On top of our toy's radio handset we want a short aerial housing. Inside it stands a 0.6 mm wire, on the axis, that must stay covered and able to radiate at 2.4 GHz.

Measure along the axis from the inner shoulder of the handset's wall, outward positive. The wall is split through the axis, half in each case. Its opening is 15.3 mm in diameter, and its outside ends at +4 mm. Behind the shoulder, ribs stand at −1.75 mm, 5.5 mm and more to either side of the split; between them the way is open for the wire. The wire's tip is at +16.9 mm.

The housing goes in before the cases close and must not come out afterwards. It sees handling only. Make 100,000 a year.

The wire has to radiate, so the housing is plastic: ABS, injection moulded, hollow and drawn along its axis.

The split wall can trap a flange, so no screw or glue is needed. The flange is 17.4 mm across and 1.3 mm thick, in a gap of 1.75 mm. It overlaps the 15.3 mm opening by about 1 mm all round. The body through the opening is 15 mm across at its root and narrows by 1° for draft.

It steps down to a 9 mm tip that ends near +20 mm, 3 mm past the wire. The hollow follows the same two steps, which keeps the walls near 1.3 mm and avoids a thick, sinking end. Outer edges are rounded by 1.2 mm at the step and 1.6 mm at the tip.

The model, in CadQuery:

```python
"""Aerial stub. Built along its own axis, z outward; the wall's inner shoulder, the brief's zero, lies at z = 40.35."""

import math
import cadquery as cq

DRAFT = 1
STUB_D = 15
STUB_STEP = 52.7
STUB_TIP_D = 9
STUB_TOP = 60.2
STUB_SEAT = 40.2


def lean(height, angle):
    return abs(height) * math.tan(math.radians(angle))


def post(d, tip, root, draft=DRAFT):
    """A round boss or hole along z: d across at its tip, wider by the draft toward its root."""
    return (
        cq.Workplane("XY", origin=(0, 0, root))
        .circle(d / 2 + lean(root - tip, draft))
        .extrude(tip - root, taper=draft)
    )


stub = post(STUB_D - 0.4, STUB_STEP, STUB_SEAT).faces(">Z").edges().fillet(1.2)
stub = stub.union(post(STUB_TIP_D - 0.2, STUB_TOP, STUB_STEP)).faces(">Z").edges().fillet(1.6)
stub = (
    stub.union(post(STUB_D + 2.4, STUB_SEAT - 1.3, STUB_SEAT, 0))
    .cut(post(STUB_D - 3, STUB_STEP - 1.3, STUB_SEAT - 1.3))
    .cut(post(STUB_TIP_D - 2.8, STUB_TOP - 1.4, STUB_STEP - 1.3))
)

result = stub
```
